This is the fixed outer ring of a robot gear's output bearing. Heights count from its rear face; 4,000 a year.

- Fits a 55 H7 bore.
- Guides 24 crossed rollers, 4 × 3.8 mm, on a 35 mm circle at height 9. The inner ring is 34 mm across there. Both rings are undivided.
- Rollers enter from the side, at 180°. A plug closes the way in, and the V in its end carries the rollers across the gap: shank 5.995 mm, head 7.94 mm seated at radius 22.9, O-ring at radius 21.5.
- A 2 × 16 mm pin at radius 24.5 locks the plug. It stands 2 mm out of the front face and must be removable from behind.
- Rear: lip seal 32 × 42 × 4 mm.
- Front, at height 16.5: a gear ring with a 39.995 mm spigot, 2.5 mm long, and a 40 × 1 mm O-ring.
- On a 49 mm circle: six M3 through bolts from 30°, and three M2 screws from 0°, reaching 3.6 mm in.
- Carries 6.1 kN radially or 41 N m of tilt.

The rollers need a hard, true track, so the ring is 100Cr6 with the track induction hardened and ground. It starts as a ring forging, because the 36 mm bore would turn 43% of a solid bar's section into chips.

The track is a V with a 0.8 mm wide relief at its root for the grinding wheel. It is ground with the plug pinned in place, so that the rollers meet no step there; the plug then comes out to let them in, and stays with its ring. The side hole is 6 mm, enough for a crossed roller that measures 5.2 mm over its corners. It steps to 8 mm at radius 22.9, where the plug's head stops, and a 30° cone there leads the O-ring in. The pin crosses only the wide part, so the O-ring passes the pin's hole untouched. That hole is 14.6 mm deep, and a 1.6 mm hole behind it takes a drift.

The front register is 40 mm and 4 mm deep, so the spigot cannot bottom. A groove 0.8 mm deep squeezes the O-ring by 20%. Outside the M3 holes 1.3 mm of wall remains.

CAD program (CadQuery, mm):

```python
"""Housing. Outer ring of the crossed roller bearing; z = 0 is its rear face."""

from math import cos, radians, sin, sqrt, tan
import cadquery as cq

BODY_D = 55  # h7
HOUSING_L = 16.5
BOLT_PCD, BOLT_D, BOLTS, BOLT_AT = 49, 3.4, 6, 30  # ISO 273 clearance holes for M3
SCREWS = 3
RIM, EDGE, BREAK = 0.4, 0.3, 0.15  # chamfers: outer rims, lead-ins, broken edges
ROOT_R = 0.5  # inside corners of hardened rings
M2_HOUSING = (2, 0.4, 4.4, 5.6)
DRILL_POINT = 118
REGISTER_D = 40
REGISTER_DEPTH = 4
GLAND_D = 42.6
GLAND_DEPTH = 0.8
TRACK_PCD, TRACK_Z = 35, 9
ROLLER_D = 4
TRACK_PLAY = 0.01  # taken up to a light preload by the gauge of the rollers
TRACK_HALF = (ROLLER_D + TRACK_PLAY) / sqrt(2)  # half the diagonal of the square channel
TRACK_BORE = 36
UNDERCUT_W, UNDERCUT = 0.8, 0.1  # grinding relief at the root of each V
PLUG_D = 6
PLUG_AT = 180
PLUG_HEAD_D = 8
PLUG_SEAT_R = 22.9
PLUG_LEAD, PLUG_LEAD_ANGLE = 0.7, 30  # cone that leads the O-ring into the narrow bore
PLUG_LEAD_D = PLUG_D + 2 * PLUG_LEAD * tan(radians(PLUG_LEAD_ANGLE))
PLUG_PIN_D = 2
PLUG_PIN_SEAT = 14.6
DRIFT_D = 1.6  # the pin is driven out from the rear through this hole
SEAL_D = 42
SEAL_SEAT = 4.5


def polar(r, angle):
    return r * cos(radians(angle)), r * sin(radians(angle))


def revolved(*points):
    """A half section (radius, height), revolved about Z."""
    return cq.Workplane("XZ").polyline(points).close().revolve(360, (0, 0, 0), (0, 1, 0))


def rims(part, *places):
    """The circular edges about Z at the given (diameter, height)."""
    return part.edges("%CIRCLE").filter(
        lambda e: any(abs(e.radius() - d / 2) < 1e-4 and (e.arcCenter() - cq.Vector(0, 0, z)).Length < 1e-4 for d, z in places)
    )


def point_length(d):
    return d / 2 / tan(radians(DRILL_POINT / 2))


def blind_hole(d, depth, core=None, core_depth=None):
    """A countersunk blind hole down from z = 0; a tapped one goes on at its core size."""
    core, core_depth = core or d, core_depth or depth
    step = [(d / 2, -depth), (core / 2, -depth)] if core < d else []
    return revolved((0, 0), (d / 2 + BREAK, 0), (d / 2, -BREAK), *step, (core / 2, -core_depth), (0, -core_depth - point_length(core)))


def tapped_hole(d, pitch, depth, drilled):
    return blind_hole(d, depth, d - pitch, drilled)


def track_outline():
    """The outer V of the roller track with its relief, as (radius, height from the rollers' plane)."""
    mid, w = TRACK_PCD / 2, UNDERCUT_W / 2
    half = [(mid, TRACK_HALF), (mid + TRACK_HALF - w, w), (mid + TRACK_HALF + UNDERCUT, w)]
    return half + [(r, -z) for r, z in reversed(half)]


thread, pin_hole = tapped_hole(*M2_HOUSING), blind_hole(PLUG_PIN_D, PLUG_PIN_SEAT)
loading_hole = revolved(  # along Z, from the unit's axis outward
    (0, 0),
    (PLUG_D / 2, 0),
    (PLUG_D / 2, PLUG_SEAT_R - PLUG_LEAD),
    (PLUG_LEAD_D / 2, PLUG_SEAT_R),
    (PLUG_HEAD_D / 2, PLUG_SEAT_R),
    (PLUG_HEAD_D / 2, BODY_D / 2 - RIM),
    (PLUG_HEAD_D / 2 + 2 * RIM, BODY_D / 2 + RIM),
    (0, BODY_D / 2 + RIM),
)

part = (
    cq.Workplane("XY")
    .circle(BODY_D / 2)
    .circle(TRACK_BORE / 2)
    .extrude(HOUSING_L)
    .faces("<Z").workplane().hole(SEAL_D, SEAL_SEAT)
    .faces(">Z").workplane().hole(REGISTER_D, REGISTER_DEPTH)
    .faces(">Z").workplane().hole(GLAND_D, GLAND_DEPTH)
    .cut(revolved(*[(r, TRACK_Z + z) for r, z in track_outline()]))
)
part = rims(part, (BODY_D, 0), (SEAL_D, 0)).chamfer(RIM)
part = rims(part, (TRACK_BORE, SEAL_SEAT), (TRACK_BORE, HOUSING_L - REGISTER_DEPTH), (REGISTER_D, HOUSING_L - GLAND_DEPTH)).chamfer(EDGE)
part = rims(part, (BODY_D, HOUSING_L)).chamfer(BREAK)
part = rims(part, (SEAL_D, SEAL_SEAT), (REGISTER_D, HOUSING_L - REGISTER_DEPTH)).fillet(ROOT_R)

part = (
    part.faces(">Z").workplane()
    .polarArray(BOLT_PCD / 2, BOLT_AT, 360, BOLTS)
    .hole(BOLT_D)
    .faces(">Z").workplane()
    .polarArray(BOLT_PCD / 2, 0, 360, SCREWS)
    .eachpoint(lambda loc: thread.val().moved(loc), useLocalCoordinates=True, combine="cut")
    .cut(pin_hole.translate((*polar(BOLT_PCD / 2, PLUG_AT), HOUSING_L)))
    .faces(">Z").workplane()
    .pushPoints([polar(BOLT_PCD / 2, PLUG_AT)])
    .hole(DRIFT_D)
)
result = part.cut(
    loading_hole.rotate((0, 0, 0), (0, 1, 0), 90)
    .rotate((0, 0, 0), (0, 0, 1), PLUG_AT)
    .translate((0, 0, TRACK_Z))
)
```
